Three of these on a 94 mm circle hold a spring-applied brake together and set its air gap, so 60,000 are needed a year. Between the magnet body's face and the end plate lie a 4.8 mm armature and a 4 mm friction disc, and 0.2 mm must remain free, within 0.05 once the disc's 0.02 and the armature's 0.01 are counted. Body and plate have 6 mm locating holes, 2.5 and 2.8 mm deep, an M4 screw runs through each piece, the armature slides along it in notches 9.2 mm wide and leans on it with about 50 N, and the 84 mm disc should not wander more than 1.2 mm off centre.

The length between the shoulders is the whole point: 4.8 + 4 + 0.2 = 9.0 mm. The disc and armature use up 0.03 of the allowed 0.05, so this length gets ±0.02. Turning holds that, and free-cutting steel bar suits a small round piece at 60,000 a year.

- The outside is 9. That leaves the armature 0.2 in its notches, enough to slide. It also puts the inner edge at 47 − 4.5 = 42.5 mm radius, 0.5 outside the disc, which can then slip about 1.0 off centre between two spacers.
- A nose of 5.9 at each end stands in the 6 mm holes and takes the sideways load.
- Both noses are 2 long, shorter than either hole, so the shoulders always seat first.
- The bore is 4.2 for the M4 screw, which leaves a 0.85 wall in the noses.

The part in FreeCAD (millimetres):

```python
"""Brake spacer. Its noses stand in the body and in the counter plate, and its shoulders set the air gap."""

import FreeCAD as App
import Part
from FreeCAD import Vector

AIR_GAP = 0.2
ARMATURE_T = 4.8
DISC_T = 4
SPACER_D = 9
SPACER_L = AIR_GAP + ARMATURE_T + DISC_T
SPACER_SEAT_D = 6
SPACER_NOSE_L = 2
SPACER_BORE = 4.2
SPACER_PLAY = 0.1


def section(points):
    """Half the section of a round piece, through (radius, z) points."""
    corners = [Vector(r, 0, z) for r, z in points]
    return Part.Face(Part.makePolygon(corners + corners[:1]))


SPACER_NOSE_R = (SPACER_SEAT_D - SPACER_PLAY) / 2
SPACER_FOOT = [(SPACER_NOSE_R - 0.3, -SPACER_NOSE_L), (SPACER_NOSE_R, 0.3 - SPACER_NOSE_L), (SPACER_NOSE_R, 0), (SPACER_D / 2, 0)]
SPACER_TOP = [(r, SPACER_L - z) for r, z in SPACER_FOOT[:-1]] + [(SPACER_D / 2 - 0.3, SPACER_L), (SPACER_D / 2, SPACER_L - 0.3)]

spacer = section([(SPACER_BORE / 2, -SPACER_NOSE_L), *SPACER_FOOT, *SPACER_TOP[::-1], (SPACER_BORE / 2, SPACER_L + SPACER_NOSE_L)]).revolve(Vector(0, 0, 0), Vector(0, 0, 1), 360)

result = spacer
Part.show(result)
```
